Inner shell of a toy puppy's right hind leg, which lies along the floor and carries half the toy when it begs.

Datum: y rearward, z up from the floor, d from the leg's seam toward the body (mm). Plush 3 thick covers the leg, with a 14 hole round the hip on the body's side.

- The outer shell joins at d = 0; its 2.6 mm screws arrive at (y, z) = (30, 13) and (88, 19).
- Plush outline at the seam, z from and to: 3.5 to 18 at y 5; 0 to 23.5 at 12; 0 to 26 at 21 and 33; 0 to 44 at 47; 0 to 57 at 61; 0 to 61 at 76; 0 to 56 at 91; 9 to 47 at 102; closed at 2.5 and 108.
- The body's fur lies at d 13.2.
- Hip at (74, 42): a 9.6 journal ends at d 5.6 in four teeth, 1 high, 2.8 wide, 45° flanks, radius 3.15 to 4.7. A 5 mm hexagon shaft runs on through.
- A spring, 8.2 outside and 6 inside, presses the leg onto those teeth with 45 N.
- Begging: 0.17 N m. Forced by a child, it must click round at up to 0.55 N m.
- 500,000 a year.

The hip joint is the heart of this shell. I put a 2.4 mm floor across it, with notches for the journal's teeth on one side and the spring's seat on the other. The spring clamps floor and teeth together: they carry the begging torque, and ride apart when a child forces the leg.

Round the journal a boss about 13.5 mm across forms a socket with a 9.9 mm bore and a wide lead-in. It reaches to d 12.2, through the wall and into the fur, so the journal is guided over 6.6 mm, which limits the leg's wobble. A 6 mm hole in the floor passes the shaft's corners, 5.8 mm across.

The rest is a 1.8 mm ABS wall that follows the outline 3 mm inside the plush. It is at most 14 mm deep with its plush at the foot and 13 mm beside the body. It leans in from the seam so that it leaves its mould.

Two 5.4 mm bosses take the screws. Their ends stand 1.2 mm past the seam as spigots that line up the outer shell.

The model, in build123d:

```python
"""Right haunch frame. X, Y and Z are the brief's y, z and d; it is drawn as the left leg's, with d negative, and mirrored at the end."""

import math
from functools import cache
from itertools import pairwise
from build123d import *

def polar(centre, radius, angle):
    return (centre[0] + radius * math.cos(math.radians(angle)), centre[1] + radius * math.sin(math.radians(angle)))


TORSO_FORM = (  # back and rump
    (-34, 55, 55, 0, 0, 2.4),
    (-31, 44, 65, -13, 13, 2.6),
    (-24, 38, 70, -21, 21, 3),
    (-15, 34, 74, -25, 25, 3.5),
    (-4, 29, 77, -29, 29, 3.6),
    (10, 17, 81, -35, 35, 3.7),
    (24, 8, 85, -39, 39, 3.8),
    (45, 7, 89, -41, 41, 3.8),
    (65, 7, 91, -41, 41, 3.8),
    (85, 8, 88, -40, 40, 3.8),
    (100, 13, 80, -37, 37, 3.7),
    (111, 24, 70, -31, 31, 3.4),
    (118, 34, 60, -19, 19, 2.8),
    (121, 47, 47, 0, 0, 2.4),
)
HAUNCH_FORM = (  # a hind leg, from toe to heel; its flat sole starts well ahead of the centre of mass
    (2.5, 11, 11, 0, 0, 2),
    (5, 3.5, 18, -7, 7, 2.2),
    (12, 0, 23.5, -12, 12, 2.5),
    (21, 0, 26, -14, 14, 2.5),
    (33, 0, 26, -13, 13, 2.7),
    (47, 0, 44, -13, 13, 2.7),
    (61, 0, 57, -13, 13, 2.7),
    (76, 0, 61, -13, 13, 2.7),
    (91, 0, 56, -13, 13, 2.7),
    (102, 9, 47, -11, 11, 2.6),
    (108, 28, 28, 0, 0, 2.4),
)
HAUNCH_X = 54.2
PLUSH = 3  # short white plush with its pile, drawn smooth
WALL = 1.8
DRAFT = 0.6
SHELL_DRAFT = 1.5
LEAD_IN = 0.3
WIDE_LEAD_IN = 0.5  # where a piece goes on blind
DEEP = 70  # further from a parting plane than any shell reaches
PILOT = 2.1
BOSS = 5.4
WELL = (5.4, 8.4)  # inside, outside
WELL_FLOOR = 3
SPIGOT = 1.2
SPIGOT_SEAT = BOSS + 0.4
WELL_HOLE = 3
BOSS_CORE = (2.6, 8.8)  # across, from the parting
HAUNCH_SCREWS = ((30, 13), (88, 19))
HIP = (74, 42)
HIP_HEX = (5, 120)
HIP_WELL = (9.3, 12.9)  # inside, outside
PLAY = 0.1
LIMB_JOURNAL = 9.6
LIMB_BORE = LIMB_JOURNAL + 0.3
LIMB_TEETH = (2.8, 1, 45, 3.15, 4.7)
LIMB_SOCKET = 13.6
LIMB_FLOOR = 2.4
LIMB_HOLE = 6  # in that floor
LIMB_SPRING = dict(wire=1.1, outer=8.2, active_coils=3.5, free_length=12.9, fitted_length=9)  # 45 N
HIP_SOCKET = (42, HIP_HEX[1] / 2 - LIMB_SPRING["fitted_length"] - LIMB_FLOOR)


@cache
def course(rows):
    """Steps between the rows, and slopes that never overshoot them and round off both tips."""
    steps = [math.hypot(b[0] - a[0], max(abs(v - u) for u, v in zip(a[1:5], b[1:5]))) for a, b in pairwise(rows)]
    rates = [[(v - u) / step for u, v in zip(a, b)] for (a, b), step in zip(pairwise(rows), steps)]
    between = [[2 * p * q / (p + q) if p * q > 0 else 0 for p, q in zip(a, b)] for a, b in pairwise(rates)]
    first, last = ([0, *(1.15 * v for v in rate[1:])] for rate in (rates[0], rates[-1]))
    return steps, [first, *between, last]


@cache
def row_at(rows, share):
    """The row at that share of the way from tip to tip."""
    steps, slopes = course(rows)
    run, k = share * sum(steps), 0
    while k < len(steps) - 1 and run > steps[k]:
        run, k = run - steps[k], k + 1
    t, step = run / steps[k], steps[k]
    return [
        (1 + 2 * t) * (1 - t) ** 2 * a + t * (1 - t) ** 2 * step * p + t * t * (3 - 2 * t) * b + t * t * (t - 1) * step * q
        for a, b, p, q in zip(rows[k], rows[k + 1], slopes[k], slopes[k + 1])
    ]


def on_form(rows, share, turn, side):
    """A point of a form; turn runs from 0 to 180 over one side of the parting plane, from which it leans in."""
    along, low, high, below, above, power = row_at(rows, share)
    across, up = polar((0, 0), 1, turn)
    full = (abs(across) ** power + abs(up) ** power) ** (-1 / power)
    depth = full * up * (above if side > 0 else below)
    lean = math.tan(math.radians(SHELL_DRAFT)) * depth * side
    along, width = along + lean * (1 - 2 * share) ** 3, (low + high) / 2 + full * across * ((high - low) / 2 - lean)
    return Vector(along, width, depth) if rows in (TORSO_FORM, HAUNCH_FORM) else Vector(width, along, depth)


@cache
def outward(rows, share, turn, side):
    here = on_form(rows, share, turn, side)
    way = (on_form(rows, share + 0.001, turn, side) - here).cross(on_form(rows, share, turn + 0.1, side) - here)
    return way.normalized() * (-side if rows in (TORSO_FORM, HAUNCH_FORM) else side)


def rib_line(rows, share, side, inset, past, tip):
    """Half a section, moved in by inset; past carries it over the parting plane."""
    turns = range(0, 181, 10)
    axis = Vector(1, 0, 0) if rows in (TORSO_FORM, HAUNCH_FORM) else Vector(0, 1, 0)
    points = [on_form(rows, share, t, side) - outward(rows, share, t, side if t % 180 else 1) * inset for t in turns]
    if tip:
        points = [p - axis * axis.dot(p - points[0]) for p in points]
    rims = [abs(points[0].Z), abs(points[-1].Z)]
    points = [p + Vector(0, 0, side * (rims[t > 90] - past) * (1 - math.sin(math.radians(t)))) for p, t in zip(points, turns)]
    points[0], points[-1] = (Vector(p.X, p.Y, -side * past) for p in (points[0], points[-1]))
    return Edge.make_spline(points, parameters=list(turns))


@cache
def body(rows, inset=0, side=0, past=0):
    """A form as one smooth solid, or its half on one side, inset from the fur's outside."""
    length, count = sum(course(rows)[0]), 34
    start, sections = 2.5 / length, []
    for k in range(count):
        even = k / (count - 1)
        share = start + (1 - 2 * start) * (0.3 * even + 0.7 * math.sin(math.pi / 2 * even) ** 2)  # closer toward the tips
        lines = [rib_line(rows, share, s, inset, past, k in (0, count - 1)) for s in ((side,) if side else (1, -1))]
        sections.append(Wire(lines + [Edge.make_line(lines[0] @ 1, lines[0] @ 0)] if side else lines))
    return Solid.make_loft(sections)


def half_shell(rows, inset, wall, side):
    """An even wall on one side of the parting plane, with a flat rim."""
    faces, rims = [], []
    for depth in (inset, inset + wall):
        *curved, flat = sorted(body(rows, depth, side).faces(), key=lambda f: -abs(f.center().Z))
        faces, rims = faces + curved, rims + [flat.outer_wire()]
    return Solid(Shell(faces + [Face(rims[0], rims[1:])]))


def mid_wall(rows, side):
    """All that lies within the middle of a shell's wall: bosses and ribs end there."""
    return body(rows, PLUSH + WALL / 2, side, 0.5)


def post(at, across, root, end):
    """A drafted round post, or a core pin, of that size at its free end."""
    length = abs(end - root)
    return Solid.make_cone(across / 2 + length * math.tan(math.radians(DRAFT)), across / 2, length, Plane((*at, root), z_dir=(0, 0, end - root)))


def pilot(at, mouth, floor):
    """The drafted hole that a tapping screw bites into."""
    return post(at, PILOT + PLAY - 2 * abs(floor - mouth) * math.tan(math.radians(DRAFT)), mouth, floor)


def rod(at, across, start, end):
    return Solid.make_cylinder(across / 2, abs(end - start), Plane((*at, min(start, end))))


def mouth(at, across, z, into, lead=LEAD_IN):
    """The lead-in of a round hole that starts at z and runs that way."""
    return Solid.make_cone(across / 2 + lead, across / 2 - lead, 2 * lead, Plane((*at, z), z_dir=(0, 0, into)))


def ramps(sizes, more=0):
    """Four teeth on an end face, which ride out of their notches when the load is too high."""
    foot, high, flank, inner, outer = sizes
    with BuildPart() as teeth:
        for plane in (Plane.XZ, Plane.YZ):
            with BuildSketch(plane):
                Trapezoid(foot + 2 * more, high + more, flank, align=(Align.CENTER, Align.MIN))
            extrude(amount=2 * outer, both=True)
        Cylinder(outer + 4 * more, 10, mode=Mode.INTERSECT)
        Cylinder(inner - 8 * more, 10, mode=Mode.SUBTRACT)
    return teeth.part


def screw_bosses(screws, side, wells):
    """The wells that take the screws' heads, or the bosses that they bite into."""
    return [post(at, WELL[1] if wells else BOSS, side * DEEP, 0) for at in screws]


def screw_holes(screws, side, wells, cored=True):
    if wells:
        steps = [(post, WELL[0], DEEP, WELL_FLOOR), (rod, WELL_HOLE, 0, WELL_FLOOR + 1), (rod, SPIGOT_SEAT, -1, SPIGOT)]
    else:
        steps = [(post, BOSS_CORE[0], DEEP, BOSS_CORE[1])] * cored
    pilots = [pilot(at, -side * SPIGOT, side * (BOSS_CORE[1] - 1.5)) for at in screws if not wells]
    return pilots + [shape(at, across, side * start, side * end) for at in screws for shape, across, start, end in steps]


def moulded_shell(rows, side, screws, wells, fittings=(), cored=True):
    """Half a shell under the plush, with its screw bosses and whatever else stands in it."""
    with BuildPart() as inside:
        add(screw_bosses(screws, side, wells) + list(fittings))
        add(mid_wall(rows, side), mode=Mode.INTERSECT)
    with BuildPart() as shell:
        add(half_shell(rows, PLUSH, WALL, side))
        add(inside.part)
        for at in screws:
            if not wells:
                add(rod(at, BOSS, 0, -side * SPIGOT))
            add(screw_holes([at], side, wells, cored), mode=Mode.SUBTRACT)
    return shell.part


def socketed_shell(rows, screws, pivot, socket, middle, cored=True):
    """The inner shell of a leg, with the socket of its click joint: a bore for the journal, and notches in its floor."""
    rim, floor = (z - middle for z in socket)
    with BuildPart() as shell:
        add(moulded_shell(rows, -1, screws, False, [post(pivot, LIMB_SOCKET, -DEEP, floor + LIMB_FLOOR)], cored))
        add(post(pivot, LIMB_SOCKET - 0.5, floor - 1, rim))
        add([post(pivot, LIMB_BORE, rim, floor), mouth(pivot, LIMB_BORE, rim, 1, WIDE_LEAD_IN)], mode=Mode.SUBTRACT)
        add([rod(pivot, LIMB_HOLE, floor, floor + LIMB_FLOOR), Pos(*pivot, floor) * ramps(LIMB_TEETH, 0.03)], mode=Mode.SUBTRACT)
    return shell.part


side = -1
hand = -1

with BuildPart() as shell:
    if side > 0:
        add(moulded_shell(HAUNCH_FORM, 1, HAUNCH_SCREWS, True, [post(HIP, HIP_WELL[1], DEEP, 0)]))
        add(post(HIP, HIP_WELL[0], 20, 0), mode=Mode.SUBTRACT)
    else:
        add(socketed_shell(HAUNCH_FORM, HAUNCH_SCREWS, HIP, HIP_SOCKET, HAUNCH_X, cored=False))
    if hand < 0:
        mirror(about=Plane.XY, mode=Mode.REPLACE)

result = shell.part
```
